A small drawer in a wardrobe cabinet runs on the lower edges of its two sides, with no metal slides. Design the side; one pattern should serve left and right.

- The drawer is 470 mm long and slides out 320 mm.
- Its compartment is 255.5 mm wide and 122.5 mm high. Inside, the drawer is 230 mm wide.
- The inner faces of its front and back stand 217 mm either side of mid-length. Each carries a full-height tongue, flush with that inner face, 5 mm thick and 4.5 mm long.
- The bottom has a tongue 5 mm thick, which enters 4.5 mm, centred 12 mm above the lower edge.
- Load: up to 75 N on each side.
- Damp summers: wood swells about 1% across the grain.
- 480 a year.

Width decides the thickness. Two sides of 12 mm make the drawer 254 mm wide and leave 0.75 mm of play at each flank. The side is 120 mm high; the 2.5 mm above it is twice what a 1% swell needs.

Spruce is light and routes cleanly, and it stays unlacquered, so no coat builds up on the running edge.

All the grooves are 5.2 mm wide and 5 mm deep, so one cutter does them and 7 mm of wood remains behind. The two upright housings run the full height and leave about 13 mm of wood beyond them, which resists splitting off when the drawer is pulled. The bottom groove ends in these housings and doesn't show at the ends. Everything is symmetrical about mid-length, so the same board turned round is the other side.

The part in FreeCAD (millimetres):

```python
"""Drawer side. It lies with its inner face up, at z = 0, and its lower edge at y = -60; x = 0 is mid-length."""

import FreeCAD as App
import Part
from FreeCAD import Vector

DEPTH = 560
POST = 50  # depth of the cabinet's back rail, which the drawer shuts against
FIT = 0.2
TONGUE = 5
SHELF_FRONT = 40
DRAWER_D = DEPTH - POST - SHELF_FRONT
DRAWER_H = 120
DRAWER_SIDE = 12
DRAWER_END = 18
DRAWER_GROOVE_Z = 12
DRAWER_HOUSING = 5
DRAWER_IN_D = DRAWER_D - 2 * DRAWER_END

side = Part.makeBox(
    DRAWER_D, DRAWER_H, DRAWER_SIDE, Vector(-DRAWER_D / 2, -DRAWER_H / 2, -DRAWER_SIDE)
)

# Bottom groove, running from housing to housing
groove_l = DRAWER_IN_D + TONGUE
groove_w = TONGUE + FIT
groove = Part.makeBox(
    groove_l,
    groove_w,
    DRAWER_HOUSING,
    Vector(-groove_l / 2, DRAWER_GROOVE_Z - DRAWER_H / 2 - groove_w / 2, -DRAWER_HOUSING),
)
side = side.cut(groove)

# Corner housings
for x in (-1, 1):
    housing = Part.makeBox(
        groove_w,
        DRAWER_H,
        DRAWER_HOUSING,
        Vector(x * groove_l / 2 - groove_w / 2, -DRAWER_H / 2, -DRAWER_HOUSING),
    )
    side = side.cut(housing)

result = side.removeSplitter()
Part.show(result)
```
